A cutting machine of 750 kg, with 100 kg of sheet on it, stands on six legs. Each leg needs an end piece that takes a levelling foot.

1. The leg is mild steel box tube, 63.5 x 76.2 mm outside, with 5 mm walls and outer corners of 7.5 mm radius. The piece closes its lower end and must not stand out beyond it.
2. The levelling foot has an M16 stud on the leg's axis. The stud must be able to pass up into the leg.
3. If the machine rocks on two feet, one foot carries 4.2 kN.
4. Pushing the machine puts 300 N sideways on the foot, 70 mm below the piece.
5. 900 are needed a year.

The foot screws straight into this piece, so its thickness is the thread's length. I take 15.88 mm plate, which gives M16 nearly eight turns, about as many as a full nut. With half the thread's cylinder as metal, 4.2 kN shears it at 4,200 / (π × 16 × 15.88 / 2) = 11 MPa.

The sideways push matters more for thickness: 300 N × 70 mm = 21 N·m tries to tilt the stud. Over two thirds of the thread's length that is a couple of about 2 kN. A thin plate would have to take it on two or three turns.

The material is S235, because it welds to the leg. The outline is the tube's own, 63.5 x 76.2 mm with 7.5 mm corners, so the two edges meet flush for a weld all round. The blank is laser cut; the central hole is drilled and tapped right through, which lets the stud rise into the leg.

CAD program (CadQuery, mm):

```python
"""Foot plate."""

import cadquery as cq

TUBE_CORNER = 1.5
LEG_W = 63.5
LEG_D = 76.2
LEG_WALL = 5
FOOT_PLATE = 15.88
FOOT_THREAD = 16


def make_foot_plate():
    return (
        cq.Workplane("XY")
        .rect(LEG_W, LEG_D)
        .extrude(FOOT_PLATE)
        .edges("|Z")
        .fillet(TUBE_CORNER * LEG_WALL)
        .cut(cq.Workplane("XY").circle(FOOT_THREAD / 2).extrude(FOOT_PLATE))
    )


result = make_foot_plate()
```
